A centrifuge rotor with 11.1 mm holes also has to take 0.5 ml tubes, whose body is 7.9 mm and rim 10 mm across, by way of a loose piece that is dropped in by hand. The eight holes start on a circle of 21.6 mm radius and lean 40°, so whatever stands above them crowds toward the axis; each has a 0.5 mm lead-in, and a saddle supports the side of what hangs in it for roughly the first 15 mm. At 10,000 rpm the full tube pulls outward with about 40 N. The pieces are washed in ethanol or detergent and sometimes autoclaved at 121 °C, and 80,000 are needed a year.

The piece is a plain sleeve that hangs by a collar, as a tube hangs by its rim. The body is 10.9 mm across, 0.2 mm under the hole. It reaches 21.5 mm below the collar, well past the saddle.

The collar is 13.6 mm across, enough to rest on the hole's edge, and 3.5 mm high for the fingers. Its top is bevelled by 1.2 mm, because neighbouring collars lean toward each other.

The bore is 8.1 mm at its narrowest, with a flared mouth, and open below so that the tube's tip can pass through. The wall there is 1.3 mm.

Polypropylene withstands the cleaning and the autoclave. At 80,000 a year a multi-cavity mould pays. A core pin from each end meets its partner halfway, so each is short and stiff, and the bore widens slightly toward both ends for draft.

CAD program (build123d, mm):

```python
"""Large adapter."""

from functools import cache
from build123d import *

ADAPTER_D, ADAPTER_L, COLLAR_D, COLLAR_H = 10.9, 25, 13.6, 3.5
BORE_05 = 8.1


def adapter(bore):
    """A sleeve that hangs in the tube rotor by its collar; bore is its inside, from the top down."""
    neck = ADAPTER_L - COLLAR_H
    with BuildPart() as sleeve:
        with BuildSketch(Plane.XZ):
            Polygon(*bore, (ADAPTER_D / 2 - 0.2, 0), (ADAPTER_D / 2, neck), (COLLAR_D / 2, neck), (COLLAR_D / 2 - 0.05, ADAPTER_L - 1.3), (COLLAR_D / 2 - 1.2, ADAPTER_L), align=None)
        revolve()
    return sleeve.part


@cache
def make_large_adapter():
    r = BORE_05 / 2
    return adapter([(r + 0.6, ADAPTER_L), (r + 0.12, ADAPTER_L - 0.5), (r, ADAPTER_L / 2), (r + 0.12, 0)])


result = make_large_adapter()
```
